When a robot's encoder battery runs down, a fitter should swap it from outside without opening the connector panel. The panel is 4.8 mm steel with an opening 54 mm wide and 56 mm high, and four M4 threads round it, 66 × 62 mm apart. The battery weighs 44 g, is 16 mm deep, and has two screw ears 40 mm apart on the opening's horizontal centre line; it should come out together with this part. From the opening's centre, neighbouring plugs and screw heads leave 45 mm free to each side and 40 mm above and below. The panel is at the rear of a welding robot, in dust and spatter. Quantity: 2,000 a year.

A flat plate does both jobs, closing the opening and carrying the battery, so there is nothing to fold or weld. It is laser-cut from 3.04 mm DC01 sheet.

The thickness comes from the battery's screws. Two M3 threads are tapped straight into the plate, and 3.04 mm gives them six turns, plenty for 44 g.

The outline is 78 × 74 mm with 5 mm corners. That overlaps the opening by 12 mm at the sides and 9 mm above and below, enough to seal on and to hold the four M4 clearance holes, and it stays inside the free room.

The plate is small enough to tumble, which takes the burr off every edge that a hand meets. Zinc plating then protects it and leaves the threads usable.

CAD program (build123d, mm):

```python
"""Battery cover, where it sits on the robot: x forward, y to the robot's left, z up, from the swivel axis at the base's underside.
The opening's centre, on the panel's outer face, is at (-317.76, -54, 80)."""

import math
from typing import NamedTuple
from build123d import *

X = Vector(1, 0, 0)
Y = Vector(0, 1, 0)
CUT = Mode.SUBTRACT
LEAD_IN = 0.5
SHEET = 3.04
THICK = 4.76
PITCH = {3: 0.5, 4: 0.7, 5: 0.8, 6: 1, 8: 1.25, 10: 1.5, 12: 1.75, 16: 2}
CLEARANCE = {3: 3.4, 4: 4.5, 5: 5.5, 6: 6.6, 8: 9, 10: 11, 12: 13.5, 16: 18}
HEAD = {3: 5.5, 4: 7, 5: 8.5, 6: 10, 8: 13, 10: 16, 12: 18, 16: 24}  # ISO 4762


def across(x, y=0, z=0):
    """A plane that looks forward; sketches on it are in y and z."""
    return Plane((x, y, z), Y, X)


def spots(plane, *points):
    return [plane.from_local_coords(p) for p in points]


def corners(plane, width, height):
    return spots(plane, *((i * width / 2, j * height / 2) for i in (-1, 1) for j in (-1, 1)))


class Bore(NamedTuple):
    """A round cut from at along way. kind: drill, tap, ream, spot (flat-bottomed), face (a milled face or relief), back (a screw's seat behind a flange) or seat (H7, with a lead-in)."""
    at: Vector
    way: Vector
    d: float
    depth: float
    kind: str = "drill"
    pitch: float = 0


class Flat(NamedTuple):
    """A milled face: what stands up to height above a round-cornered rectangle on the plane."""
    plane: Plane
    length: float
    width: float
    radius: float
    height: float = 5


class Bolts(NamedTuple):
    """Screws that go in along way at spots on a joint's face. grip: from that face back to the heads; sunk: depth of the counterbores."""
    size: int
    length: int
    spots: list
    way: Vector
    grip: float
    sunk: float = 0

    def clear(self):
        seats = [p - self.way * self.grip for p in self.spots]
        sunk = [Bore(p - self.way * self.sunk, self.way, HEAD[self.size] + 1, self.sunk, "spot") for p in seats if self.sunk]
        return sunk + [Bore(p, self.way, CLEARANCE[self.size], self.grip) for p in seats]

    def tapped(self, depth=None):
        depth = depth or math.ceil(self.length - self.grip + 2 * PITCH[self.size])
        return [Bore(p, self.way, self.size, depth, "tap", PITCH[self.size]) for p in self.spots]


def machine(*cuts):
    """Takes holes, seats and flats out of the piece being built."""
    for kinds in (("flat", "face", "back"), ("seat",), ("spot",), ("drill",), ("tap", "ream")):
        tools = []
        for cut in (c for c in cuts if getattr(c, "kind", "flat") in kinds):
            if isinstance(cut, Flat):
                tools.append(Solid.extrude(cut.plane * rounded(cut.length, cut.width, cut.radius), cut.plane.z_dir * cut.height))
                continue
            r, profile = cut.d / 2, [(cut.d / 2, 0), (cut.d / 2, cut.depth)]
            if cut.kind == "seat":
                profile[:1] = [(r + LEAD_IN, 0), (r, LEAD_IN)]
            if cut.kind == "tap":  # the tap drill goes three pitches deeper
                core = round(cut.d - cut.pitch + 0.01, 1) / 2
                profile += [(core, cut.depth), (core, cut.depth + 3 * cut.pitch)]
            tools.append(turned([(0, 0), *profile, (0, profile[-1][1])], Plane(cut.at, z_dir=cut.way)))
        for batch in [[tool] for tool in tools] if "flat" in kinds else filter(None, [tools]):
            add(batch, mode=CUT)


def joined(arcs):
    """The face inside corners and arcs, each given by its points, with straight lines between them."""
    edges = []
    for arc, following in zip(arcs, arcs[1:] + arcs[:1]):
        if len(arc) == 3:
            edges.append(Edge.make_three_point_arc(*arc))
        if (following[0] - arc[-1]).length > 1e-6:
            edges.append(Edge.make_line(arc[-1], following[0]))
    face = Face(Wire(edges))
    return face if face.normal_at().Z > 0 else -face


def outline(*points):
    """A sketch through corners (x, y) or (x, y, radius)."""
    arcs = []
    for before, point, after in zip(points[-1:] + points[:-1], points, points[1:] + points[:1]):
        p, radius = Vector(*point[:2]), sum(point[2:])
        a, b = (Vector(*before[:2]) - p).normalized(), (Vector(*after[:2]) - p).normalized()
        half = math.radians(a.get_angle(b)) / 2
        arcs.append([p + a * radius / math.tan(half), p + (a + b).normalized() * radius * (1 / math.sin(half) - 1), p + b * radius / math.tan(half)] if radius else [p])
    return joined(arcs)


def rounded(length, width, radius=0, x=0, y=0):
    return outline(*((x + i * length / 2, y + j * width / 2, radius) for i, j in ((-1, -1), (1, -1), (1, 1), (-1, 1))))


def turned(profile, plane=Plane.XY):
    """A profile of (radius, height) or (radius, height, fillet), revolved about the plane's normal."""
    return plane * Solid.revolve(Plane.XZ * outline(*profile), 360, Axis.Z)


BOX_REAR = -313
PANEL_X = BOX_REAR - THICK  # outer face of the connector plate
BATTERY_DOOR = across(PANEL_X, -54, 80)
DOOR_BOLTS = Bolts(4, 8, corners(BATTERY_DOOR, 66, 62), X, SHEET)
BATTERY_BOLTS = Bolts(3, 5, spots(BATTERY_DOOR, (-20, 0), (20, 0)), -X, 2)  # the battery comes out with its cover

with BuildPart() as cover:
    extrude(BATTERY_DOOR.offset(-SHEET) * rounded(78, 74, 5), SHEET)
    machine(*DOOR_BOLTS.clear(), *BATTERY_BOLTS.tapped(SHEET))

result = cover.part
```
